Between a hammer's oil chamber and its nitrogen chamber, a ring must seal round the piston's 73 mm tail. It drops into a 100 mm bore, 46 mm deep, against a shoulder of 90 mm inner diameter. A flat head with a 92 mm gas bore closes over it and can clamp it with about 200 kN. Oil on the front reaches 170 bar and the gas behind about 30 bar. Oil must not creep into the gas: a drain to return opens in the 100 mm bore, 18 mm from the shoulder. The tail slides 75 mm per blow, several hundred times a minute, in oil at up to 80 C. The piston's lands guide it in the cylinder, with 0.05 mm of play. The yearly number is 400.

Oil could push the ring back with 170 bar on the area between 73 and 100 mm, or 62 kN. I therefore grind its body to stand 0.04 mm proud of the bore, so the head clamps it hard. At the thinnest section, between the gas seal's groove and an O-ring's, 200 kN gives 117 MPa, fine for 42CrMo4 turned from tube.

Two step seals face the oil. Between them a groove catches what passes the first one, and two 4 mm holes take it to an outer groove at 18 mm, over the drain. A gas seal sits last, towards the nitrogen.

Outside, one O-ring seals the 100 mm bore. A 12 mm spigot enters the gas bore and carries a second. Both grooves are 2.4 mm deep and squeeze a 3 mm cord by a fifth. The bore is 73.3 mm, so the tail, guided by the piston's lands, doesn't touch steel and the seals needn't carry it. The bore's mouth is chamfered to lead the tail in.

The model, in CadQuery:

```python
"""Seal retainer."""

import cadquery as cq

CYL_L = 430
SEAT_X = 384
SEAT_D = 100
SEAL_GROOVE = 7
GAS_D = 92
SEAT_PLAY, RETAINER_PLAY = 0.08, 0.04
NIP = 0.04  # the retainer is ground to stand so proud of its seat; the back head then clamps it with about 200 kN
RETAINER_L, RETAINER_SPIGOT, RETAINER_BORE = CYL_L - SEAT_X + NIP, 12, 73.3
STEP_X, STEP_D, STEP_W = (5, 25), 88.1, 6.3  # groove section of ISO 7425-2
GAS_SEAL_X, GAS_SEAL_D = 35, 83
O_DEPTH = 2.4
O_WIDTH = 4
RETAINER_O_X = (35, 50)
LEAK_X, LEAK_W, LEAK_INNER_D, LEAK_OUTER_D, LEAK_HOLE_D = 18, 6, 79, 96, 4
RETAINER_END = RETAINER_L + RETAINER_SPIGOT
RETAINER = [(0, SEAT_D - 2), (1, SEAT_D - RETAINER_PLAY), (RETAINER_L, SEAT_D - RETAINER_PLAY), (RETAINER_L, GAS_D - SEAT_PLAY),
            (RETAINER_END - 1, GAS_D - SEAT_PLAY), (RETAINER_END, GAS_D - 2)]
RETAINER_HOLE = [(0, RETAINER_BORE + 3), (1.5, RETAINER_BORE), (RETAINER_END, RETAINER_BORE)]
RETAINER_GROOVES = [*[(x, STEP_W, STEP_D) for x in STEP_X], (LEAK_X - LEAK_W / 2, LEAK_W, LEAK_INNER_D), (GAS_SEAL_X, SEAL_GROOVE, GAS_SEAL_D)]
RETAINER_BELTS = [(LEAK_X - LEAK_W / 2, LEAK_W, LEAK_OUTER_D), *[(x, O_WIDTH, d - 2 * O_DEPTH) for x, d in zip(RETAINER_O_X, (SEAT_D, GAS_D))]]


def turn(outline):
    """Revolves an outline about the x axis."""
    corners = [(outline[0][0], 0), *[(x, d / 2) for x, d in outline], (outline[-1][0], 0)]
    return cq.Workplane("XY").polyline(corners).close().revolve(360, (0, 0, 0), (1, 0, 0))


def rod(d, length, x):
    return cq.Workplane("YZ", origin=(x, 0, 0)).circle(d / 2).extrude(length)


def groove(body, x, width, floor_d):
    """Cuts a groove into the outside of a piece that lies along x."""
    ring = cq.Workplane("YZ", origin=(x, 0, 0)).circle(SEAT_D).circle(floor_d / 2).extrude(width)
    return body.cut(ring)


retainer = turn(RETAINER).cut(turn(RETAINER_HOLE))
for x, width, d in RETAINER_GROOVES:
    retainer = retainer.cut(rod(d, width, x))
for x, width, d in RETAINER_BELTS:
    retainer = groove(retainer, x, width, d)
leak_hole = cq.Workplane("XY", origin=(LEAK_X, 0, 0)).circle(LEAK_HOLE_D / 2).extrude(SEAT_D / 2, both=True)
retainer = retainer.cut(leak_hole)

result = retainer
```
